Give a rotary lip seal something good to run on. It seals the gear oil of a robot's forearm, whose turning tube is ductile iron.

- Seat on the tube: 140.08 diameter, 24 long, from a shoulder (datum) to the inner ring of a taper roller bearing, which must not be touched.
- Seal: for a 150 mm shaft; the lip runs 15 to 16.5 from the shoulder.
- At assembly the tube is pushed, bearing side first, through the seal already in its housing. The lip must not be cut or turned over.
- Motion: up to 150°/s, back and forth, for years.
- Oil must not creep underneath.
- 150 a year.

Cast iron is soft under a lip and may have pores, so the seal gets a separate hardened ring. 100Cr6 comes as bearing tube close to this size. It is turned, hardened, then ground.

The bore is 140, which gives 0.08 of press on the seat. That stretches the ring by at most 210,000 x 0.08 / 140 = 120 MPa, and sealant on the seat stops oil creeping under it. At 23.5 long it stays 0.5 clear of the bearing.

The 150 mm land runs from the shoulder to 18, so the lip keeps at least 1.5 mm from its end. From there a cone falls to 144 over 5.5 mm and opens the lip gently as the tube goes in. Land and cone are plunge-ground together, to Ra 0.4 and without a spiral, because a spiral would pump oil one way.

The model, in build123d:

```python
"""Seal ring, about z: the seat's shoulder lies at z = -140, and the bearing's inner ring begins at z = -116."""

import math
from collections import namedtuple
from build123d import *

Drilling = namedtuple("Drilling", "at d depth tap thread pitch ream", defaults=(0, 0, 0, False))


def up(at, by):
    return at * Pos(0, 0, by)


def chamfered(profile):
    """Points (r, z) or (r, z, chamfer) as a plain polygon."""
    points = []
    for before, p, after in zip(profile[-1:] + profile[:-1], profile, profile[1:] + profile[:1]):
        for q in (before, after) if len(p) > 2 else ():
            share = p[2] / math.dist(p[:2], q[:2])
            points.append((p[0] + (q[0] - p[0]) * share, p[1] + (q[1] - p[1]) * share))
        points += [p] * (len(p) == 2)
    return points


def turned(profile):
    """A half section (r, z), revolved about z."""
    with BuildPart() as part:
        with BuildSketch(Plane.XZ):
            Polygon(*chamfered(profile), align=None)
        revolve(axis=Axis.Z)
    return part.part.solid()


def sleeve(outer, inner, low, high, edge=0):
    """The half section of a ring or a disc."""
    cut = (edge,) * (edge > 0)
    return [(inner / 2, low, *cut * (inner > 0)), (outer / 2, low, *cut), (outer / 2, high, *cut), (inner / 2, high, *cut * (inner > 0))]


def prism(at, face, low, high):
    return up(at, low) * Solid.extrude(face, (0, 0, high - low))


def cutter(feature):
    """What a drill, tap or mill takes away."""
    if isinstance(feature, Drilling):
        r = feature.d / 2
        mouth = [(feature.tap / 2, 1), (feature.tap / 2, -feature.thread), (r, -feature.thread)] if feature.tap else [(r, 1)]
        return feature.at * turned([(0, 1), *mouth, (r, -feature.depth), (0, -feature.depth - 0.6 * r)])
    at, shape, depth, lead, over = feature
    if isinstance(shape, Face):
        return prism(at, shape, -depth, over)
    outer, inner = (d / 2 for d in (shape if isinstance(shape, tuple) else (shape, 0)))
    if lead and inner:
        return at * turned([(0, over), (outer, over), (outer, -depth), (inner, -depth), (inner, -lead), (inner - lead, 0), (0, 0)])
    if lead:
        return at * turned([(0, over), (outer + lead, over), (outer + lead, 0), (outer, -lead), (outer, -depth), (0, -depth)])
    return at * turned(sleeve(2 * outer, 2 * inner, -depth, over))


def machine(*lists):
    """Takes the listed seats, faces and holes out of the part that is being built."""
    for features in lists:
        add([cutter(f) for f in features], mode=Mode.SUBTRACT)


def part_of(solids, *features):
    """Plain solids joined, less their features."""
    with BuildPart() as part:
        add(solids)
        machine(*features)
    return part.part


class Taper(namedtuple("Taper", "bore outer wide code cone cup roller rollers e")):
    """cone and cup: the rings' widths. Both are pressed in hard, and a shim sets the play afterwards."""
    kind = "taper roller"
    seat = property(lambda size: size.outer - 0.07)
    journal = property(lambda size: size.bore + (0.06 if size.bore > 80 else 0.04))


TUBE_FRONT_BEARING = Taper(120, 180, 38, "32024", 38, 29, 14, 28, 0.46)
HOUSING_FRONT = -135
FRONT_SEAT_DEEP = 57
SEAL_LAND, CONE_BACK = 150, HOUSING_FRONT + FRONT_SEAT_DEEP - TUBE_FRONT_BEARING.wide
LAND_SEAT, LAND_LONG = 140, 24
SEAL_RING_PROFILE = [(LAND_SEAT / 2, CONE_BACK - LAND_LONG, 0.8), (SEAL_LAND / 2, CONE_BACK - LAND_LONG, 0.5), (SEAL_LAND / 2, CONE_BACK - 6), (SEAL_LAND / 2 - 3, CONE_BACK - 0.5), (LAND_SEAT / 2, CONE_BACK - 0.5)]

result = part_of(turned(SEAL_RING_PROFILE))
```
